A fixed post stands in the bore of a 10 mm thick turntable, close to its edge, and an arm's belt tries to twist it. This part must lock the post's heading without play, and release it for service. Datum: post axis, x outward, z = 0 on the turntable's underside.

- Post: 17 diameter, stainless, with an 8.5 bore and a flat at x = 6.5 that is 11 wide and 10 high.
- Turntable: edge face at x = 6.2, M5 threads at y = ±13, z = 5, 12.5 deep, in a notch reaching to y = ±25.
- Room: outward to x = 35; upward to z = 12, where a pulley turns.
- Torque on the post: 7 N m peak. Hold at least 40 N m, so that a bumped arm keeps its aim.
- Two per robot, 400 a year.

A set screw on the flat would bear at one point and let the post rock. A straight bar pulled across the whole flat does not. The flat stands 0.3 mm proud of the turntable's edge, so the bar touches only the post and all the screw force goes into it.

Two M5 screws give about 8 kN. The post can turn only by rocking over the edge of its 11 mm flat: 8 kN x 5.5 mm = 44 N m.

The post's weak spot is the middle of the flat, where the bore leaves 2.25 mm of wall. Spread evenly, 8 kN is 73 MPa on the flat and bends that wall, 8.5 wide, to 73 x 8.5² / 24 / (2.25² / 6) = 260 MPa, about where the stainless yields. The wall gives a little, and the bar then bears toward the flat's edges, over the side walls: 8 kN on 2 x 4.25 x 10 = 85 mm² is 94 MPa, and the turntable's bore keeps them from spreading. More pull would only crush the post, so the screws are set with a torque wrench: 0.2 x 5 mm x 4 kN = 4 N m each.

The bar is 38 long, 10 high like the turntable, and 14 thick. Each screw pulls 4 kN at 13 mm from the middle, which leaves 41 N m there once the spread over the flat is counted. On 10 x 14² / 6 = 327 mm³ that is 125 MPa. A 10 mm bar would see 246, close to the yield of 6061.

It is milled from 6061 with two plain 5.5 holes, and the pressing side is faced flat.

The model, in build123d:

```python
"""Post clamp. It presses on the shoulder post's flat, 11 wide, with 8 kN: the post keeps its heading up to 40 N m.

Drawn lying on its pressing side: x here is the brief's y, y is the brief's z less 5, and z runs outward from the flat at the brief's x = 6.5.
"""

import math
from typing import NamedTuple
from build123d import *

EDGE = 0.5
PITCH = {2.5: 0.45, 3: 0.5, 4: 0.7, 5: 0.8, 8: 1.25}
CLEARANCE = {2.5: 2.9, 3: 3.4, 4: 4.5, 5: 5.5}        # ISO 273 medium
COUNTERBORE = {3: 6, 4: 8, 5: 9.5}
SINK, POINT = 2.24, 140            # ISO 10642 head, in diameters; drill point
TABLE_T = 10
POST_CLAMP = (38, 14)
POST_CLAMP_SCREWS = 13
DOWN, UP = (0, 0, -1), (0, 0, 1)


def paired(*points):
    """Each point on the right, then each on the left."""
    return [(side * x, y) for side in (1, -1) for x, y in points]


class Bore(NamedTuple):
    kind: str
    d: float
    at: tuple
    way: tuple
    depth: float
    through: bool = True
    sink: float = 0
    pitch: float = 0

    @property
    def drill_d(self):
        if self.kind == "tapped":
            return round(self.d - self.pitch, 2 if self.d < 3 else 1)
        return CLEARANCE[self.d] if self.kind in ("clear", "counterbored", "countersunk") else self.d

    @property
    def drill_depth(self):
        return self.depth + (0 if self.through else {"tapped": 3 * self.pitch, "reamed": 1}.get(self.kind, 0))

    def section(self):
        """Radius and depth, from the mouth inward."""
        r, end = self.drill_d / 2, self.drill_depth + 0.5 * self.through
        mouth = {"tapped": [(self.d / 2, 0), (self.d / 2, end)] if self.through else [(self.d / 2, 0), (self.d / 2, self.depth), (r, self.depth), (r, end)],
                 "counterbored": [(COUNTERBORE.get(self.d, 0) / 2, 0), (COUNTERBORE.get(self.d, 0) / 2, self.sink), (r, self.sink), (r, end)],
                 "countersunk": [(SINK * self.d / 2, 0), (r, SINK * self.d / 2 - r), (r, end)],
                 **dict.fromkeys(("seat", "eased"), [(r + EDGE, 0), (r, EDGE), (r, end)])}.get(self.kind, [(r, 0), (r, end)])
        point = 0 if self.through or self.kind in ("seat", "flat") else r / math.tan(math.radians(POINT / 2))
        return [(0, 0), *mouth, (0, end + point)]


def down(z, points):
    return [((x, y, z), DOWN) for x, y in points]


def bores(kind, d, mouths, depth, through=True, sink=0, pitch=None):
    return [Bore(kind, d, at, way, depth, through, sink, (pitch or PITCH[d]) if kind == "tapped" else 0) for at, way in mouths]


def drill(holes):
    cutters = [Plane(h.at, z_dir=h.way) * Solid.revolve(Face(Wire.make_polygon([(r, 0, t) for r, t in h.section()])), 360, Axis.Z) for h in holes]
    add(cutters, mode=Mode.SUBTRACT)


def layer(sketch, z0, z1, mode=Mode.ADD):
    extrude(Pos(0, 0, z0) * sketch, amount=z1 - z0, dir=UP, mode=mode)


def panel(x0, x1, y0, y1, r=0):
    with BuildSketch(mode=Mode.PRIVATE) as sketch:
        with Locations(((x0 + x1) / 2, (y0 + y1) / 2)):
            RectangleRounded(x1 - x0, y1 - y0, r) if r else Rectangle(x1 - x0, y1 - y0)
    return sketch.sketch


POST_CLAMP_HOLES = bores("clear", 5, down(POST_CLAMP[1], paired((POST_CLAMP_SCREWS, 0))), POST_CLAMP[1])
sketch = panel(-POST_CLAMP[0] / 2, POST_CLAMP[0] / 2, -TABLE_T / 2, TABLE_T / 2)
t = POST_CLAMP[1]
holes = POST_CLAMP_HOLES

with BuildPart() as part:
    layer(sketch, 0, t)
    if holes:
        drill(holes)

result = part.part
```
